- Front half of the case of a hand-held robot control panel. Datum: centre of the joint with the back half, y toward the top edge; sizes in mm.
- Back half: 300 × 231 outline, corner radius 34. Six screws, 3 mm, for plastics come through it and reach 8 past the joint, at x = −120, 50 and 120, y = ±104.
- Touch display: 268 × 170 × 9, visible area 258 × 160, centred at (0, 14). In the middle of its back a 90 × 60 block with its socket stands out 8 more; the back half, 30 deep, has room for it.
- Emergency stop at (0, −88) and power button at (−45, −88): 16 mm barrels with 19 mm nuts behind.
- A 7 mm cable enters the top edge at x = −20 through a sleeve with an 11 mm neck, shared with the back half. The screw of its clamp goes in at (−11, 104).
- Used indoors by students; 4,000 a year.

Students will knock it about, and 4,000 a year pays for a mould, so it is injection moulded in tough PC-ABS with an even 2.8 mm wall.

The shell is 16 mm high, which takes the 9 mm display behind its face with 4 mm to spare before the joint. Only the block with the display's socket reaches further, about 4 mm past the joint into the back half. The window matches the visible area, so 5 mm of the display's edge lies behind the face all round and can be glued there. The window's outer edge is bevelled 1.5 mm deep, which lets a finger reach the screen's margin.

Six slim bosses take the case screws and a seventh the cable clamp, so a pull on the lead ends in the shell. They stand clear of the display's top edge by about 2 mm. The button holes narrow from 16.4 mm inside to 16.2 mm outside. Sides have 3° of draft, the outer edge is rounded to 8 mm, and half of the cable's hole is moulded into the top edge.

The part in FreeCAD (millimetres):

```python
"""Pendant front."""

import FreeCAD as App
import Part
from FreeCAD import Vector
from math import cos, radians, sin, tan

PENDANT_SIZE = (300, 231)
PENDANT_CORNER = 34
PENDANT_FACE = 16
SCREEN_SIZE, SCREEN_Y, BEZEL, BUTTONS, BUTTON_D = (258, 160), 14, (3, 1.5), [(0, -88), (-45, -88)], 16
SCREEN_CORNER = 3
PENDANT_WALL = 2.8
PENDANT_BOSSES = [(x, y) for x in (-120, 50, 120) for y in (-104, 104)]
LEAD_X = -20
LEAD_HOLE = 11
CLAMP_BOSS = (-11, 104)


def rounded_block(size, corner, height, profile):
    """A block with round corners; profile is its rim in XZ, out from a corner's axis."""
    x, y = size[0] / 2 - corner, size[1] / 2 - corner
    pieces = []
    for angle, spot, length in (
        (0, Vector(x, y, 0), 2 * y),
        (90, Vector(-x, y, 0), 2 * x),
        (180, Vector(-x, -y, 0), 2 * y),
        (270, Vector(x, -y, 0), 2 * x),
    ):
        place = App.Placement(spot, App.Rotation(Vector(0, 0, 1), angle)).toMatrix()
        pieces.append(profile.revolve(Vector(0, 0, 0), Vector(0, 0, 1), 90).transformed(place))
        pieces.append(profile.extrude(Vector(0, -length, 0)).transformed(place))
    core = Part.makeBox(2 * x, 2 * y, height, Vector(-x, -y, 0))
    return core.multiFuse(pieces).removeSplitter()


def screen_block(bottom, top, height):
    """A block around the screen's corner axes, with corner radii bottom and top."""
    points = [(0, 0), (0, height), (top, height), (bottom, 0), (0, 0)]
    profile = Part.Face(Part.makePolygon([Vector(r, 0, z) for r, z in points]))
    return rounded_block(SCREEN_SIZE, SCREEN_CORNER, height, profile)


def pendant_tub(height, draft, edge, wall=0):
    """A shell's outside, or the room in it."""
    draft = radians(draft)
    height, edge = height - wall, edge - wall
    bottom = PENDANT_CORNER - wall / cos(draft)
    top = bottom - height * tan(draft)

    # the rounded edge touches the top and the drafted side
    middle = Vector(top - edge * (1 - sin(draft)) / cos(draft), 0, height - edge)
    half = (radians(90) + draft) / 2
    arc_top = middle + Vector(0, 0, edge)
    arc_mid = middle + Vector(edge * cos(half), 0, edge * sin(half))
    arc_side = middle + Vector(edge * cos(draft), 0, edge * sin(draft))
    profile = Part.Face(Part.Wire([
        Part.makeLine(Vector(0, 0, 0), Vector(0, 0, height)),
        Part.makeLine(Vector(0, 0, height), arc_top),
        Part.Arc(arc_top, arc_mid, arc_side).toShape(),
        Part.makeLine(arc_side, Vector(bottom, 0, 0)),
        Part.makeLine(Vector(bottom, 0, 0), Vector(0, 0, 0)),
    ]))
    return rounded_block(PENDANT_SIZE, PENDANT_CORNER, height, profile)


def pendant_outside():
    bezel = screen_block(SCREEN_CORNER - 0.2, SCREEN_CORNER + BEZEL[0], BEZEL[1])
    bezel.translate(Vector(0, SCREEN_Y, PENDANT_FACE - BEZEL[1]))
    return pendant_tub(PENDANT_FACE, 3, 8).cut(bezel)


def pendant_inside():
    ceiling = PENDANT_FACE - PENDANT_WALL
    narrower = PENDANT_WALL * tan(radians(2))

    screen = screen_block(SCREEN_CORNER, SCREEN_CORNER - narrower, PENDANT_WALL)
    screen.translate(Vector(0, SCREEN_Y, ceiling))
    openings = [screen]
    for x, y in BUTTONS:
        radius = BUTTON_D / 2 + 0.2
        openings.append(Part.makeCone(radius, radius - narrower, PENDANT_WALL, Vector(x, y, ceiling)))
    inside = pendant_tub(PENDANT_FACE, 3, 8, PENDANT_WALL).multiFuse(openings).removeSplitter()

    boss = Part.makeCone(3, 3.2, PENDANT_FACE).cut(Part.makeCone(1.3, 1.15, ceiling))
    for x, y in PENDANT_BOSSES + [CLAMP_BOSS]:
        inside = inside.cut(boss.translated(Vector(x, y, 0)))
    return inside


lead = Part.makeCylinder(
    LEAD_HOLE / 2,
    4 * PENDANT_WALL,
    Vector(LEAD_X, PENDANT_SIZE[1] / 2 - 2 * PENDANT_WALL, 0),
    Vector(0, 1, 0),
)

result = pendant_outside().cut(pendant_inside()).cut(lead).removeSplitter()
Part.show(result)
```
